At both ends of each of a motor's twelve stator teeth, something must carry the winding wire round the sharp iron edge and keep the turns in place; that makes 240,000 pieces a year. Taking the shaft axis and the end of the iron as datums, the tooth is 5.6 mm wide between 21.2 and 32.5 mm radius, widens at 45 degrees a side inward of that to 8.4 mm at 19.8 mm radius, ends at the rotor's bore of 19.3 mm radius, has a 2 mm hole at 34.7 mm, and is lined on both flanks with 0.25 mm film that stands 2.5 mm out of the end and must be covered. The coil of 0.335 mm wire fills 21.5 to 32.2 mm radius, a ring-shaped carrier rests on the piece 9.5 mm above the iron, a bearing hub of 23.5 mm radius comes down to 8.5 mm, neighbours stand every 30 degrees, and the winding may reach 140 °C.

The piece has to insulate, take the pull of the wire and survive 140 °C, so it is moulded in flame-retardant PA6 with 30 % glass.

A plinth 2.6 mm high continues the tooth's outline between the two films. Above it a saddle widens to 6.1 mm and roofs their ends, so the wire doesn't bend over a cut edge of film. The saddle's top edges have 0.9 mm radii for the wire to bend round.

Two cheeks, 1.2 mm thick, hold the coil. The outer one is 9.5 mm high and supports the carrier; the inner one stops at 7 mm, 1.5 mm short of the bearing hub. Their widths, 16 and 9.6 mm, fit the 30 degree sector.

A peg of 1.85 mm, 2.4 mm long, locates the piece until the winding holds it down. The saddle is cored from below to 1.2 mm walls, which avoids sinks, and the mould parts on top of the plinth.

CAD program (build123d, mm):

```python
"""Tooth insulator."""

import functools
import math
from build123d import *

YOKE_X = 32.5
TOOTH_W = 5.6
SHOE_X = 21.2
SLOT_R = 0.5
PEG_X = 34.7
PEG_D = 2
PEG_L = 2.4
PEG_PLAY = 0.15
LINER_T = 0.25
LINER_OUT = 2.5
SHOE_ANGLE = 45
PLINTH_H, SADDLE_H, SADDLE_R = LINER_OUT + 0.1, LINER_OUT + 1.1, 0.9
CHEEK_H, CHEEK_T, CHEEK_W, FOOT_X = (7, 9.5), 1.2, (9.6, 16), 36  # inner and outer cheek
COIL_X = (21.5, 32.2)


def lean(depth, angle):
    return depth * math.tan(math.radians(angle))


def outline(points, plane=Plane.XY):
    """A closed outline; a third number rounds that corner."""
    with BuildSketch(plane) as sketch:
        Polygon(*[p[:2] for p in points], align=None)
        for p in points:
            if len(p) == 3:
                fillet(sketch.vertices().sort_by_distance(p[:2])[0], p[2])
    return sketch.sketch


@functools.cache
def make_tooth_insulator():
    """Its plinth carries on the tooth's outline inside the liners; saddle and cheeks roof the liners' ends."""
    inner, outer, flank, half = COIL_X[0] - 0.1, COIL_X[1] + 0.1, TOOTH_W / 2, TOOTH_W / 2 + LINER_T
    nose, wide = inner - CHEEK_T, CHEEK_W[1] / 2
    side = [(nose, flank + lean(SHOE_X - nose, SHOE_ANGLE)), (SHOE_X, flank), (YOKE_X, flank, SLOT_R), (YOKE_X, wide), (outer + CHEEK_T, wide), (FOOT_X, wide / 2, 1)]
    with BuildPart() as insulator:
        extrude(outline([(x, -y, *r) for x, y, *r in side] + side[::-1]), PLINTH_H)
        saddle = [(-half, PLINTH_H), (half, PLINTH_H), (half, SADDLE_H, SADDLE_R), (-half, SADDLE_H, SADDLE_R)]
        extrude(outline(saddle, Plane.YZ.offset(inner - CHEEK_T / 2)), outer - inner + CHEEK_T, dir=(1, 0, 0))
        for x, width, height in zip((inner - CHEEK_T / 2, outer + CHEEK_T / 2), CHEEK_W, CHEEK_H):  # cheeks that guide the wire
            with BuildSketch(Plane.XY.offset(PLINTH_H)):
                with Locations((x, 0)):
                    RectangleRounded(CHEEK_T, width, 0.4)
            extrude(amount=height - PLINTH_H, taper=0.8)
        with BuildSketch():  # cored out to an even wall
            with Locations(((inner + outer) / 2, 0)):
                RectangleRounded(outer - inner, TOOTH_W - 2 * CHEEK_T, 0.6)
        extrude(amount=SADDLE_H - CHEEK_T, taper=2, mode=Mode.SUBTRACT)
        with Locations((PEG_X, 0, 0)):
            Cylinder((PEG_D - PEG_PLAY) / 2, PEG_L, align=(Align.CENTER, Align.CENTER, Align.MAX))
        chamfer(insulator.edges().sort_by(Axis.Z)[0], 0.3)
    return insulator.part


result = make_tooth_insulator()
```
